A toothed pulley turns the belt at each end of a linear axis. Either one may be driven, from either side. Axial positions are from its middle.

- Belt: AT5, 16 mm wide, moving 125 mm a turn.
- Two bearings, 30 mm bore and 9 mm wide, with outer faces at ±18.75 mm. Their outer rings stand still.
- A guide ring 1.25 mm thick, bore 30.1 mm, sits between each bearing and the teeth.
- The drive shaft's keyless bush is 22 mm across and grips from inside.
- Torque 7.2 N m, radial load 1,160 N, 480 rpm.
- Dry indoor use; 1,200 a year.

125 mm a turn at 5 mm pitch means 25 teeth. Their roots are 36 mm across, so the toothed part stands above the 30 mm bearing seats and gives the guide rings a shoulder.

The teeth come ready-made on AT5 bar in 7075-T6. It is sawn, and both seats and the bore are turned in one chucking, true to the teeth. Tumbling follows.

The hub is 37.5 mm long, ending flush with the bearings. Less two bearings and two rings, 17 mm remains for the teeth, 1 mm more than the belt. The load turns relative to the inner rings, so the seats are 30.01 mm for a tight fit.

The 22 mm bore is plain, since the bush needs no key. It leaves a 4 mm hub wall, where 7.2 N m gives a shear stress of 7,200 x 15 / 56,500 = 2 MPa. The bush's pressure loads it more. With a grip 10 mm long and friction of 0.12, the torque needs 2 x 7,200 / (0.12 x 3.14 x 22² x 10) = 8 MPa. At twice that, the hoop stress at the bore is 16 x (30² + 22²) / (30² - 22²) = 53 MPa, which 7075-T6 bears easily. But a bearing seat over the bush would grow by up to 0.016 mm, which can use up the bearing's play. So the bush must grip under the teeth, midway between the bearings, and be tightened no further than this. Tooth tips are rounded to 0.6 mm.

The model, in build123d:

```python
"""Pulley. The axis is z; one tooth gap faces +x."""

import math
from build123d import *

EDGE = 0.5  # chamfer on outside edges
BEARING_BORE = 30
BELT_PITCH = 5
FLANK = 25
CORD_RISE = 0.61  # pitch line above the land
PULLEY_TEETH = 25
PULLEY_BORE = 22  # H7, for the drive's keyless bush
PULLEY_LENGTH = 37.5
PULLEY_FACE = 17
HUB_D = BEARING_BORE + 0.01  # k6 in the inner rings
GAP_FLOOR, GAP_DEPTH = 2.6, 1.25  # AT5 tooth gap
GAP_ROOT_R, GAP_TIP_R = 0.3, 0.6
FEED = PULLEY_TEETH * BELT_PITCH  # mm a turn
PITCH_R = FEED / (2 * math.pi)
TIP_R = PITCH_R - CORD_RISE


def pulley_section():
    """AT5 toothed bar to ISO 17396; one tooth gap faces +x."""
    root = TIP_R - GAP_DEPTH
    mouth = GAP_FLOOR / 2 + 2 * GAP_DEPTH * math.tan(math.radians(FLANK))
    with BuildSketch(mode=Mode.PRIVATE) as section:
        Circle(TIP_R)
        with PolarLocations(root, PULLEY_TEETH):
            Polygon((0, -GAP_FLOOR / 2), (2 * GAP_DEPTH, -mouth), (2 * GAP_DEPTH, mouth), (0, GAP_FLOOR / 2), align=None, mode=Mode.SUBTRACT)
        roots, tips = section.vertices().group_by(lambda v: math.hypot(v.X, v.Y) > root + GAP_DEPTH / 2)
        fillet(tips, GAP_TIP_R)
        fillet(roots, GAP_ROOT_R)
    return section.sketch


with BuildPart() as pulley:
    Cylinder(HUB_D / 2, PULLEY_LENGTH)
    Hole(PULLEY_BORE / 2)
    chamfer(pulley.edges().filter_by(GeomType.CIRCLE), EDGE)
    with BuildSketch():
        add(pulley_section())
        Circle(HUB_D / 2, mode=Mode.SUBTRACT)
    extrude(amount=PULLEY_FACE / 2, both=True)

result = pulley.part
```
